A robot's shin consists of two flat aluminium sides. At the lower end they need a part that joins them and holds a rubber foot.

Measure y upward from the foot's tip, and x outward from the foot's centre line.
- The sides' inner faces are 32 mm apart. They end at y = 18, and their inner edges lie at x = -1.
- Each side has two holes for M2 screws at x = 8.3, y = 30 and 39. Nuts go on inside.
- The foot is a rubber cap, 8 mm in diameter and 8 mm long. Its pocket is 1.5 mm thick along x and 5.5 mm deep. It is 4.1 mm wide for the first 2 mm, steps out to 4.9 mm, then narrows to 3.3 mm.
- The foot must push on by hand and not pull off in walking.
- Load at the tip: 14 N upward with 7 N sideways.
- Yearly need 2,400, for dry floors.

Joining two sides and ending in a thin blade suits bent sheet: 2 mm 5052-H32, laser-cut, formed to a U, tumbled and anodised. The blade costs nothing extra, as it is part of the outline.

The U is 32 mm over its ears and fits between the sides. Its web lies flush with their inner edges and closes the shin. The ears run from y = 23 to 45 and hold the two screws on each side. Below them the web widens to 31 mm, so a 2 mm notch beside each bend keeps the bend from tearing into it. Two slots of 14 x 3 mm cross the web.

From there the web tapers to 8 mm, the foot's diameter, which gives the rubber a shoulder to bear on. The tongue is 4.6 mm wide with barbs of 5.4 mm, larger than the pocket all round, so the rubber is stretched over it and caught. The sideways load bends it at its root: 7 N x 8 mm / (4.6 x 2²/6) = 18 MPa, which is low for this alloy.

CAD program (CadQuery, mm):

```python
"""Foot web. y is the brief's; x runs the other way, so the ears reach toward -x."""

import math

import cadquery as cq

SHEET, BEND_R = 2, 2
M2_CLEAR = 2.4
SERVO_HALF = 16
SHIN_END = 18
WEB_EAR, WEB_EAR_DEPTH, WEB_SCREWS, WEB_SCREW_IN = (23, 45), (11.5, 18), (30, 39), 8.3
WEB_SLOTS, WEB_SLOT = (26, 35), (14, 3)
WEB_RELIEF = 2  # a notch beside each bend
TONGUE_WIDTH, TONGUE_TIP, TONGUE_END, BARB_WIDTH, BARB_AT = 4.6, 3.8, 2.5, 5.4, 6
FOOT_D, FOOT_LENGTH = 8, 8


def rounded(corners):
    """A polygon of (x, y, corner radius)."""
    points = [(x, y) for x, y, _ in corners[::-1]]
    outline = cq.Sketch().polygon(points + points[:1])
    for x, y, radius in corners:
        if radius:
            outline = outline.vertices(cq.selectors.NearestToPointSelector((x, y, 0))).fillet(radius).reset()
    return outline


def left_and_right(corners):
    """The corners, then their mirror images about y."""
    return corners + [(-x, y, r) for x, y, r in corners[::-1]]


def bend(web, half):
    """The upper bend of a U whose web's inner face lies at x = web, with the ears' inner faces at z = +-half."""
    x, z = web - BEND_R, half - BEND_R
    outer = BEND_R + SHEET
    c = math.sqrt(0.5)
    return (
        cq.Workplane("XZ", origin=(0, sum(WEB_EAR) / 2, 0))
        .moveTo(x, z + outer)
        .threePointArc((x + outer * c, z + outer * c), (x + outer, z))
        .lineTo(x + BEND_R, z)
        .threePointArc((x + BEND_R * c, z + BEND_R * c), (x, z + BEND_R))
        .close()
        .extrude((WEB_EAR[1] - WEB_EAR[0]) / 2, both=True)
    )


def web_plane(web):
    return cq.Plane(origin=(web + SHEET, 0, 0), xDir=(0, 0, 1), normal=(-1, 0, 0))


def foot_ear():
    root, face = -SHEET / 2 - BEND_R, SHEET / 2
    ear = rounded([(root, WEB_EAR[0], 0), (face - WEB_EAR_DEPTH[0], WEB_EAR[0], 2),
                   (face - WEB_EAR_DEPTH[1], WEB_EAR[1], 2), (root, WEB_EAR[1], 0)])
    return ear.push([(-WEB_SCREW_IN, y) for y in WEB_SCREWS]).circle(M2_CLEAR / 2, mode="s").reset()


def tongue():
    """One side of the barbed tongue, from its root to its tip."""
    corners = [(TONGUE_WIDTH, FOOT_LENGTH, 0), (TONGUE_WIDTH, BARB_AT, 0), (BARB_WIDTH, BARB_AT, 0), (TONGUE_TIP, TONGUE_END, 1.5)]
    return [(width / 2, y, radius) for width, y, radius in corners]


def foot_shield():
    """The shield-shaped web, with the tongue that carries the rubber foot."""
    flat, shoulder = SERVO_HALF - SHEET - BEND_R, WEB_EAR[0] - WEB_RELIEF
    half = [(flat, WEB_EAR[1], 0), (flat, WEB_EAR[0], 0), (flat - 1, WEB_EAR[0], 0.9), (flat - 1, shoulder, 0.9),
            (SERVO_HALF - 0.5, shoulder, 1), (SERVO_HALF - 0.5, SHIN_END - 1, 5), (FOOT_D / 2, FOOT_LENGTH, 0), *tongue()]
    length, width = WEB_SLOT
    return (
        rounded(left_and_right(half))
        .push([(0, y) for y in WEB_SLOTS])
        .slot(length - width, width, mode="s")
        .reset()
    )


ears = (
    cq.Workplane("XY", origin=(0, 0, SERVO_HALF - SHEET))
    .placeSketch(foot_ear())
    .extrude(SHEET)
    .union(bend(-SHEET / 2, SERVO_HALF - SHEET))
    .mirror("XY", union=True)
)
shield = cq.Workplane(web_plane(-SHEET / 2)).placeSketch(foot_shield()).extrude(SHEET)

result = shield.union(ears)
```
